On each arm of a spraying drone, a curved slot stays open between a motor's round base and the cover beside it, and spray must not pass it to the electronics below. Measured from the motor's axis, the base has a radius of 54 mm and is 4 mm thick, the cover's facing wall has a radius of 56 mm, and the cover reaches 28 mm to each side of its middle line, with its corners rounded to 3.5 mm. The electronics lie in a pocket that is open under the slot and reaches 25 mm to each side of the same line. Nothing moves here, but both pieces vary a little in size and the drone is hosed down; 1,200 are needed a year.

The slot is 56 - 54 = 2 mm wide, and its width varies with both neighbours. A soft strip that is wider than the slot takes up that variation with little load on the cover.

I choose closed-cell EPDM sponge, 3 mm wide; open cells would soak up the spray and let it through. In the slot it is squeezed by a third, which keeps it pressed against both walls. The strip is cut as an arc, from 53 to 56 mm in radius, so it follows the cover's wall without being bent and its outer edge can be bonded there. Its ends stop 26.5 mm from the middle line, 1.5 mm inside the cover's sides and 1.5 mm past the pocket's edges. The ends are the seal's weak spot: the cover's rounded corners begin 23 mm from the middle line, and from there the slot widens. At the pocket's edge it is about 2.6 mm wide, so the strip still touches both walls but is squeezed by only a seventh. Sponge needs about a quarter to keep out water from a hose, and the two pieces' variation can take away much of that seventh, so the strip as drawn doesn't surely keep the spray out at its ends. It must become 3.5 mm wide, cut from 52.5 to 56 mm in radius. The squeeze is then (3.5 - 2.6) / 3.5, about a quarter, at the pocket's edge, and (3.5 - 2) / 3.5, about 43%, where the slot is 2 mm wide, which soft sponge still bears.

The sheet is 4 mm thick, as the motor's base is, so the seal fills the full height of the slot. A laser cuts the outline from flat sheet, and no die is needed.

The model, in build123d:

```python
"""Cover seal. Shuts the slot between the cover and the motor's base."""

from build123d import *

MOUNT_HALF = 28
POCKET_HALF = 25
COVER_R = 56
COVER_SEAL_W = 3  # sponge, squeezed by a third between the cover and the motor's base, but less at its ends; must become 3.5
BASE_D = 108
BASE_T = 4

with BuildPart() as seal:
    with BuildSketch():
        Circle(COVER_R)
        Circle(COVER_R - COVER_SEAL_W, mode=Mode.SUBTRACT)
        Rectangle(BASE_D, MOUNT_HALF + POCKET_HALF, align=(Align.MAX, Align.CENTER), mode=Mode.INTERSECT)
    extrude(amount=BASE_T)

result = seal.part
```
